- Seals a round plastic cap on a robot's upper arm against splashed drink.
- Arm: flat face from 142 to 180 mm diameter round an open hole.
- Cap: 172 mm outside, with a rim 2.5 mm wide. Round each screw a solid land reaches 6.8 mm from the screw's centre.
- Three M4 screws on a 154 mm circle, 120° apart; their holes are open to the weather.
- The cap comes off for service and goes back on the same seal.
- One per arm, so 600 a year.

Water can creep down the screws, so the sealing line has to pass inside them, not through them. I die cut the gasket from 1 mm closed-cell EPDM foam, which doesn't soak up drink. The cap squeezes it to 0.7 mm, a light load for a plastic rim. Nothing hard stops the cap there, so each screw is turned only about 0.4 of a turn past first touch (0.3 mm at 0.7 mm pitch). A screw pulled tight would crush the foam.

The band runs from 172 to 152 mm diameter. At each screw it swells inward to 5.45 mm from the screw's centre, which leaves 3.2 mm of foam beside the hole. That swelling stays under the cap's land and ends 0.55 mm short of the arm's opening. Outward, the hole becomes an open slot, 4.5 mm wide, so drink that reaches a screw can run out again where the slot points down. With the arm upright, the slots of the upper two screws point 30° above level and hold a little drink until the arm leans further than that to their side. It stays outside the sealing line.

The part in build123d (millimetres):

```python
"""Large cap gasket."""

import math
from collections import namedtuple
from build123d import *

Bolts = namedtuple("Bolts", "d count screw")
Cover = namedtuple("Cover", "r span high crown edge screws screw")
Seat = namedtuple("Seat", "name way d top floor cored lead at", defaults=(0, 0, ((0, 0),)))
Pocket = namedtuple("Pocket", "name way corners top floor")
Holes = namedtuple("Holes", "name way at d top floor kind blind sink", defaults=("drill", False, 0))


def polar(r, angle):
    return r * math.cos(math.radians(angle)), r * math.sin(math.radians(angle))


def round_about(bolts, first=None):
    """The points of a bolt circle, half a step off the axes unless the first angle is given."""
    first = 180 / bolts.count if first is None else first
    return [polar(bolts.d / 2, first + k * 360 / bolts.count) for k in range(bolts.count)]


def oblong(a0, a1, b0, b1, r):
    return [(a0, b0, r), (a1, b0, r), (a1, b1, r), (a0, b1, r)]


def laid(points, angle, a=0, b=0):
    """Points or corners turned by an angle, then shifted."""
    c, s = polar(1, angle)
    return [(a + c * p[0] - s * p[1], b + s * p[0] + c * p[1], *p[2:]) for p in points]


PITCH = {3: 0.5, 4: 0.7, 5: 0.8, 6: 1.0, 10: 1.5}
CLEAR = {3: 3.4, 4: 4.5, 5: 5.5, 6: 6.6, 8: 9}
GASKET_T = 1
GASKET_WEB = 3.2
LARGE_CAP = Cover(86, 0, 16, 6, 6, round_about(Bolts(154, 3, 4), 30), 4)


def spot(way, at, level):
    a, b = at[:2]
    return Vector({"X": (level, a, b), "Y": (a, level, b), "Z": (a, b, level)}[way[1]])


def facing(way, at=(0, 0), level=0):
    """A place whose z points out of the work toward that side."""
    return Plane(spot(way, at, level), x_dir=spot(way, (1, 0), 0), z_dir=spot(way, (0, 0), int(way[0] + "1"))).location


def rounding(corners):
    """For each corner (a, b, radius) of a closed outline: where its arc starts, passes and ends, and its radius, negative for a right turn."""
    arcs = []
    for before, corner, after in zip([corners[-1], *corners], corners, [*corners[1:], corners[0]]):
        p, r = Vector(corner[:2]), corner[2] if len(corner) > 2 else 0
        if r < 1e-6:
            arcs.append((p, p, p, 0))
            continue
        u, v = (Vector(before[:2]) - p).normalized(), (Vector(after[:2]) - p).normalized()
        half = math.acos(u.dot(v)) / 2
        leg = r / math.tan(half)
        arcs.append((p + u * leg, p + (u + v).normalized() * (r / math.sin(half) - r), p + v * leg, math.copysign(r, v.cross(u).Z)))
    return arcs


def outline(corners):
    """A face in XY through corners, rounded where they have a radius."""
    arcs, edges = rounding(corners), []
    for (start, middle, end, r), following in zip(arcs, arcs[1:] + arcs[:1]):
        if r:
            edges.append(Edge.make_three_point_arc(start, middle, end))
        if (following[0] - end).length > 1e-6:
            edges.append(Edge.make_line(end, following[0]))
    return Face(Wire(edges))


def pierced(face, *holes):
    return Face(face.outer_wire(), [hole.outer_wire() for hole in holes])


def turned(profile):
    """A solid of revolution about z through (radius, z, corner radius)."""
    return Solid.revolve(Plane.XZ * outline(profile), 360, Axis.Z)


def grown(corners, by):
    """A convex, anticlockwise outline moved outward."""
    moved = []
    for before, corner, after in zip([corners[-1], *corners], corners, [*corners[1:], corners[0]]):
        p = Vector(corner[:2])
        u, v = (Vector(before[:2]) - p).normalized(), (Vector(after[:2]) - p).normalized()
        p -= (u + v) * (by / v.cross(u).Z)
        moved.append((p.X, p.Y, max(corner[2] + by, 0)))
    return moved


def prism(axis, corners, start, end, draft=0):
    """An outline drawn along an axis between two levels; with draft it narrows toward the end."""
    plane = {"X": Plane.YZ, "Y": Plane.XZ, "Z": Plane.XY}[axis]
    first, last = (spot("+" + axis, (0, 0), level) for level in (start, end))
    if not draft:
        return Solid.extrude(Pos(first) * (plane * outline(corners)), last - first)
    narrow = grown(corners, -abs(end - start) * math.tan(math.radians(draft)))
    return Solid.make_loft([(Pos(p) * (plane * outline(c))).outer_wire() for p, c in ((first, corners), (last, narrow))], True)


def track(r, span):
    """A slot's outline, from a centre at the origin to one at y = span."""
    return oblong(-r, r, -r, span + r, r)


def drilled(holes):
    """The drill of a hole: its diameter, and the depth that this diameter reaches."""
    depth = abs(holes.top - holes.floor)
    if holes.kind == "tap":
        return round(holes.d - PITCH[holes.d], 1), depth + 3 * PITCH[holes.d]
    return (round(holes.d - 0.2, 1), depth + 1) if holes.kind == "ream" else (holes.d, depth + 0.5 * (holes.kind == "drill"))


def machine(cuts, frame=Location()):
    """Takes machined features off the part that is being built."""
    for cut in cuts:
        depth = abs(cut.top - cut.floor)
        if isinstance(cut, Pocket):
            add(frame * prism(cut.way[1], cut.corners, cut.floor, cut.top), mode=Mode.SUBTRACT)
            continue
        r = cut.d / 2
        lead = cut.lead if isinstance(cut, Seat) else cut.sink / 2 - r
        mouth = [(r + lead, 0), (r, -lead)] if lead > 0 else [(r, 0)]
        end = [(0, -depth)]
        if isinstance(cut, Holes) and cut.blind:
            core, deep = drilled(cut)
            end = [(core / 2, -depth), (core / 2, -deep), (0, -deep - 0.182 * core)]
        with Locations(*[frame * facing(cut.way, p, cut.top) for p in cut.at]):
            add(turned([(0, 0), *mouth, (r, -depth), *end]), mode=Mode.SUBTRACT)


def outward(cover, x, y):
    """The direction from a screw to the cover's rim."""
    return math.degrees(math.atan2(y - min(max(y, 0), cover.span), x))


def cover_gasket_blank(cover, width):
    """A band under a cover's rim, which passes inside each screw."""
    r = CLEAR[cover.screw] / 2
    with BuildSketch() as blank:
        add(pierced(outline(track(cover.r, cover.span)), outline(track(cover.r - width, cover.span))))
        with Locations(*cover.screws):
            Circle(r + GASKET_WEB)
        add([outline(laid(track(r, 15), outward(cover, x, y) - 90, x, y)) for x, y in cover.screws], mode=Mode.SUBTRACT)
    return blank.face()


blank = cover_gasket_blank(LARGE_CAP, 10)
t = GASKET_T
cuts = ()

with BuildPart() as piece:
    extrude(blank, t, dir=(0, 0, 1))
    machine(cuts)

result = piece.part
```
